The right-hand door of a transformer's outdoor cable chamber keeps rain and people away from 34.5 kV, and swings 183° on three lift-off hinges at its right edge, 700 mm apart. Seen from outside and measured from the door's middle, the frame's opening is 874 × 1944 mm, ringed by an upstand of 880 × 1950 mm that stands 24 mm off the frame and squeezes the 6 mm foam inside the door to 4 mm; an M22 quarter-turn latch sits 390 mm to the left, a key interlock hangs on two M8 screws 382 mm left and 324 and 356 mm up, and louvre plates riveted at 245 × 165 mm cover air openings 780 mm above and below. The door must stay 3 mm off the frame and may not reach the left-hand door's half, which begins 480 mm to the left; 150 are made yearly.

Weather, security and a flat sealing face set the shape. I laser-cut the door from 3 mm steel and fold it into a pan of 930 × 2000 mm, 28 mm deep, then paint it. The face alone weighs 0.93 × 2.0 × 3 × 7.85 = 44 kg, which three hinges carry.

The folded rims stiffen the edges and keep out rain. With the door 3 mm off the frame they reach 21 mm back over the 24 mm upstand, so water would have to climb to get in. The pan laps the opening by 28 mm on every side.

Two windows of 220 × 140 mm, one high and one low, let warm damp air rise out while fresh air enters below. Their plates take 5.1 mm rivet holes, as rivets cannot be undone from outside. The latch has a 22.4 mm hole, and the interlock two 9 mm holes for screws put in from inside.

The model, in OpenSCAD:

```openscad
// Right chamber door.

$fn = 96;

RIVET_HOLE_5 = 5.1;
CLEAR_8 = 9;
SHEET = 3;
CHAMBER_DOOR = [930, 2000, 28];
DOOR_VENT = [220, 140];
DOOR_VENT_V = 780;
VENT_RIM = 25;
LOCK = [56, 110, 32];
LOCK_V = 340;
LOCK_OVER = 12;
LOCK_SCREWS = 32;
LATCH_IN = 75;
LATCH_HOLE = 22.4;
BOTH = [-1, 1];
eps = 0.1;

function corners(wide, high) = [for (i = BOTH, j = BOTH) [i * wide / 2, j * high / 2]];

function arc(centre, radius, from, to, steps = 24) =
    [for (k = [0 : steps])
        let (a = from + (to - from) * k / steps)
        centre + radius * [cos(a), sin(a)]];

// The section of a sheet with two folded sides, its inside radius equal to its thickness.
module folded(wide, floor, thick) {
    bend = 2 * thick;
    u = wide / 2 - bend;
    v = floor - bend;
    polygon(concat(
        [[-wide / 2, 0]],
        arc([-u, v], bend, 180, 90),
        arc([u, v], bend, 90, 0),
        [[wide / 2, 0], [wide / 2 - thick, 0]],
        arc([u, v], thick, 0, 90),
        arc([-u, v], thick, 90, 180),
        [[thick - wide / 2, 0]]
    ));
}

// A rectangle, extruded from z0 to z1.
module slab(wide, high, z0, z1, at = [0, 0], radius = 0) {
    translate([at[0], at[1], z0])
        linear_extrude(z1 - z0)
            if (radius > 0)
                offset(r = radius) square([wide - 2 * radius, high - 2 * radius], center = true);
            else
                square([wide, high], center = true);
}

// Through holes, square to the door.
module holes(across, places) {
    for (p = places)
        translate([p[0], p[1], -eps])
            cylinder(d = across, h = CHAMBER_DOOR[2] + 2 * eps);
}

// A sheet with four folded sides: its outer face at z = floor, their edges at z = 0.
module tray(wide, high, floor, thick) {
    bend = 2 * thick;
    u = (wide - thick) / 2;
    v = (high - thick) / 2;
    rotate([90, 0, 0])
        linear_extrude(high - 2 * bend - 1, center = true)
            folded(wide, floor, thick);
    rotate([90, 0, 90])
        linear_extrude(wide - 2 * bend - 1, center = true)
            folded(high, floor, thick);
    for (s = BOTH) {
        slab(thick, high - bend - 0.4, 0, floor - bend - thick, [s * u, 0]);
        slab(wide - bend - 0.4, thick, 0, floor - bend - thick, [0, s * v]);
    }
}

VENT_RIVETS = corners(DOOR_VENT[0] + VENT_RIM, DOOR_VENT[1] + VENT_RIM);
LOCK_HOLES = [for (s = BOTH) [s * LOCK_SCREWS / 2, -40]];

// On a door that is hinged at its right; the bolt points at the free edge.
module lock_place() {
    translate([-((CHAMBER_DOOR[0] - LOCK[1]) / 2 + LOCK_OVER), LOCK_V, 0])
        rotate([0, 0, 90])
            children();
}

// A pan with its rim on z = 0, and its latch at the left.
difference() {
    tray(CHAMBER_DOOR[0], CHAMBER_DOOR[1], CHAMBER_DOOR[2], SHEET);
    holes(LATCH_HOLE, [[-(CHAMBER_DOOR[0] / 2 - LATCH_IN), 0]]);
    lock_place() holes(CLEAR_8, LOCK_HOLES);
    for (s = BOTH) {
        slab(DOOR_VENT[0], DOOR_VENT[1], -eps, CHAMBER_DOOR[2] + eps, [0, s * DOOR_VENT_V], radius = 6);
        translate([0, s * DOOR_VENT_V, 0]) holes(RIVET_HOLE_5, VENT_RIVETS);
    }
}
```
